Between a robot station's electrical cabinet and its lift shroud there must be a wall. It stands on the deck; the cabinet's inner side faces are 366 mm apart, and its roof's underside is 1,088 mm above the deck. From the deck and the middle of the wall, the shroud's removable panels have M4 threads at ±169 mm, at heights of 130, 570 and 1,010 mm, and are screwed on from the cabinet's side. Nineteen cables, the thickest 8 mm, pass through near one side, about 330 mm up. A rubber edge strip takes 1.5 mm all round their opening. The cabinet has a large doorway in one side, so the wall should help keep it square. Make 200 a year.

A flat sheet does this job, because it is held along both sides and the top, and loaded only in its own plane. It is 2 mm DC01, 366 × 1,088 mm, laser cut with no bends, and welded into the cabinet. There it works as a shear panel close to the open doorway.

The cable slot is 28 × 96 mm, centred 142 mm off the middle. With the rubber strip in place 25 × 93 mm is left. Three 8 mm cables fit side by side, and seven such rows need 56 mm, so there is room for cables that a customer adds. The slot's corners have a 10 mm radius, which the strip can follow. Six plain 4.5 mm holes take the panels' screws.

CAD program (CadQuery, mm):

```python
"""Bulkhead. z = 0 is the floor, 170 below the deck; y = 0 is the wall's middle."""

import cadquery as cq

BOTH = (-1, 1)
DECK_Z = 170
SHEET_T = 2
TOP_Z, HALF_W = 1260, 185
CABINET_FRONT = 133
INNER_W = HALF_W - SHEET_T
CLEAR = {3: 3.4, 4: 4.5, 5: 5.5, 6: 6.6, 8: 9, 10: 11, 12: 13.5, 16: 17.5}

LID_Z = TOP_Z - SHEET_T
PANEL_SCREW_Y = HALF_W - 16
PANEL_SCREWS_Z = (300, 740, 1180)
CABLE_PORT, CABLE_SLOT = (CABINET_FRONT, 142, 500), (28, 96)

cable_slot = (
    cq.Workplane("YZ", origin=CABLE_PORT)
    .rect(*CABLE_SLOT)
    .extrude(SHEET_T)
    .edges("|X")
    .fillet(10)
)

wall = (
    cq.Workplane("YZ", origin=(CABINET_FRONT, 0, 0))
    .moveTo(0, (DECK_Z + LID_Z) / 2)
    .rect(2 * INNER_W, LID_Z - DECK_Z)
    .extrude(SHEET_T)
    .cut(cable_slot)
    .pushPoints([(j * PANEL_SCREW_Y, z) for j in BOTH for z in PANEL_SCREWS_Z])
    .circle(CLEAR[4] / 2)
    .cutBlind(SHEET_T)
)

result = wall
```
